Six keys and a display on a centrifuge's sloping ledge need one cover that keeps spills off the circuit board below. It lies in a recess 0.25 mm deep, about 187 x 37 mm, whose lower edge passes (±58, -9.8) and (0, -14.3) and whose upper edge passes (±64, 22.8) and (0, 14.8), measured from the display's centre; a clear pane of 57 x 18.5 mm is let in beneath it there, over a visible field of 52 x 13.5 mm. Switch buttons 3.5 mm across stand 0.3 mm above the recess's floor at (±46.5, 0) and (±34.7, ±6.5), need 1.6 N and travel 0.25 mm, and should not be touched at rest. Users press with gloved fingers and wipe with 70% alcohol; 3,000 covers a year.

Spills must stay out while the keys still move, so the cover is one polycarbonate film with no holes over the switches. Stock film of 0.254 mm lies flush in the recess, 0.3 mm inside its outline, and leaves no raised edge to catch a cloth.

The keys are formed warm over a tool, 0.5 mm high. That puts their underside 0.2 mm above the buttons, so the film does not hold a switch pressed, and the finger feels only a short free travel. The two outer keys, at ±46.5 mm, are 13 mm across and the other four 11 mm, which still leaves 2 mm between the keys of a pair. Their flanks slope at 45°, so the film is not drawn thin as it would be on upright ones. Over the switches' places in the brief, only 0.4 mm of flat film would be left between the two lower keys and the cover's lower edge, too little to glue down tight against spills. All six keys therefore sit 2.2 mm further up the ledge, at (±46.5, 2.2), (±34.7, 8.7) and (±34.7, -4.3); this leaves 2.5 mm of flat film both below the lower keys and above the upper ones. The designers of the display board and the housing are asked to move the six switches and the holes for them up by the same 2.2 mm, so that each button stays under the middle of its key.

The window is cut to 52 x 13.5 mm. The pane behind it is 2.5 mm larger on every side, which gives a closed band for bonding. After forming, the outline and window are routed, so they are cut true to the keys. The film's resistance to alcohol is to be tested.

The model, in CadQuery:

```python
"""Overlay."""

import cadquery as cq

WINDOW, KEY_RISE = (52, 13.5), 0.5
FILM = 0.254
# Centres and diameters; 2.2 above the window's middle, which leaves 2.5 of flat film to glue below and above
KEYS = {"flash": (-46.5, 2.2, 13), "speed up": (-34.7, 8.7, 11), "speed down": (-34.7, -4.3, 11),
        "time up": (34.7, 8.7, 11), "time down": (34.7, -4.3, 11), "start": (46.5, 2.2, 13)}

overlay = (
    cq.Workplane("XY")
    .moveTo(58, -9.5)
    .radiusArc((96, 22.5), -48)
    .lineTo(64, 22.5)
    .threePointArc((0, 14.5), (-64, 22.5))
    .lineTo(-96, 22.5)
    .radiusArc((-58, -9.5), -48)
    .threePointArc((0, -14), (58, -9.5))
    .close()
    .extrude(FILM)
    .edges("|Z")
    .edges("<X or >X")
    .fillet(5)
)

window = cq.Workplane("XY").rect(*WINDOW).extrude(FILM).edges("|Z").fillet(1)
overlay = overlay.cut(window)

for u, v, d in KEYS.values():  # embossed keys
    key = cq.Workplane(obj=cq.Solid.makeCone(d / 2, d / 2 - KEY_RISE, KEY_RISE, cq.Vector(u, v, 0)))
    overlay = overlay.union(key.translate((0, 0, FILM))).cut(key)

result = overlay
```
